- Covers the outer hollow of a mower's drive wheel, keeps grass off the axle nut and forms the visible face.
- Measured along the axle from the wheel's middle plane, outward:
  - hollow's floor at 9 mm;
  - groove 185.7 mm across, from 9 to 12.6 mm;
  - throat 184 mm across at 12.7 mm, opening to 184.6 mm at the rim, 17.5 mm;
  - nut and shaft end reach 13 mm.
- Two 6 mm holes through the wheel, on a radius of 76 mm, let a rod push the cap off.
- No tools to fit it; no rattle, and it must survive being removed for service.
- Sun, rain, wet grass, brushing against hedges.
- Two per mower, 30,000 a year.

A snap bead all round holds the cap without screws. It stands 0.7 mm proud of the throat's radius of 92 mm, so the rim is squeezed by under 1% on its way in, which ASA takes repeatedly. The groove is 0.15 mm larger in radius than the bead. With an outer flank nearly square to the axle, and 0.2 mm of room either way along it, the cap would rattle. Such a flank, only 6° off square, would also lock behind the throat, and a rod that forces the cap out could damage the bead. So this flank slopes at 45°, from the bead's edge at 12.4 mm to a radius of 91.8 mm at 13.3 mm. At the throat's edge, 12.7 mm, the slope's free radius is 92.4 mm, against the throat's 92 mm. The rim therefore stays squeezed by 0.4 mm in radius, or 0.4%, which leaves something in hand for the scatter of two mouldings this wide. The throat's edge so holds the cap down on the hollow's floor, and under the rod the bead slides out.

The rim reaches down to 9 mm and stands on the hollow's floor. The face bulges to 22.3 mm at the centre, with its inside at 20.1 mm, 7 mm clear of the shaft. The rings in its profile stiffen a wall of about 2 mm.

ASA keeps its colour in the sun. The mould parts on the bead, so no slides are needed. On one side the bead has a flat, 0.8 mm deep, for the gate: a stub there cannot touch the groove and spoil the fit.

CAD program (build123d, mm):

```python
"""Wheel cap."""

import math
from build123d import *

GATE_SINK = 0.8  # room for the vestige of a gate that faces another piece
WHEEL_W = 35
CAP_D = 184
CAP_BEAD = 0.7


def rectangle(x0, x1, y0, y1, r=0):
    return [(x0, y0, r), (x1, y0, r), (x1, y1, r), (x0, y1, r)]


def outline(corners, grow=0.0):
    """A closed line through corners (x, y, radius), moved outward by grow."""
    if sum(a[0] * b[1] - a[1] * b[0] for a, b in zip(corners, [*corners[1:], corners[0]])) < 0:
        corners = corners[::-1]
    spots, bends = [Vector(c[0], c[1]) for c in corners], []
    for k, corner in enumerate(corners):
        come, go = (spots[k] - spots[k - 1]).normalized(), (spots[(k + 1) % len(spots)] - spots[k]).normalized()
        turn = math.atan2(come.cross(go).Z, come.dot(go))
        out = Vector((come + go).Y, -(come + go).X).normalized()
        tip = spots[k] + out * (grow / math.cos(turn / 2))
        r = max(corner[2] + grow * math.copysign(1, turn), 0.3) if len(corner) > 2 and corner[2] else 0
        reach = r * math.tan(abs(turn) / 2)
        bends.append((tip - come * reach, tip - out * math.copysign(r / math.cos(turn / 2) - r, turn), tip + go * reach, r))
    edges = []
    for (start, middle, end, r), following in zip(bends, [*bends[1:], bends[0]]):
        edges += [Edge.make_three_point_arc(start, middle, end)] if r else []
        edges.append(Edge.make_line(end, following[0]))
    return Wire(edges)


def turned(profile, degrees=360):
    """A profile (r, z, radius) revolved about z."""
    return Solid.revolve(Plane.XZ * Face(outline(profile)), degrees, Axis.Z)


def drawn(face, z0, z1):
    return Solid.extrude(Pos(0, 0, z0) * face, (0, 0, z1 - z0))


r, face = CAP_D / 2, WHEEL_W / 2
with BuildPart() as cap:
    add(turned([(0, face + 4.8), (44, face + 4.6, 6), (50, face + 2.6, 6), (r - 12, face + 1.8, 20), (r - 6, face + 3, 4), (r - 0.35, face + 2, 1), (r - 0.2, 13.3), (r + CAP_BEAD, 12.4), (r + CAP_BEAD, 11.4), (r - 0.4, 9),  # the bead's outer flank slopes at 45 degrees: the throat's edge holds the foot on the hollow's floor
                (r - 2.1, 9), (r - 2.3, face + 0.2, 1.1), (r - 12, face - 0.4, 20), (49.6, face + 0.4, 8), (43.6, face + 2.4, 4), (0, face + 2.6)]))
    add(drawn(Face(outline(rectangle(r + CAP_BEAD - GATE_SINK, r + 2, -r, r))), 0, face), mode=Mode.SUBTRACT)  # the gate lies on this flat of the bead

result = cap.part
```
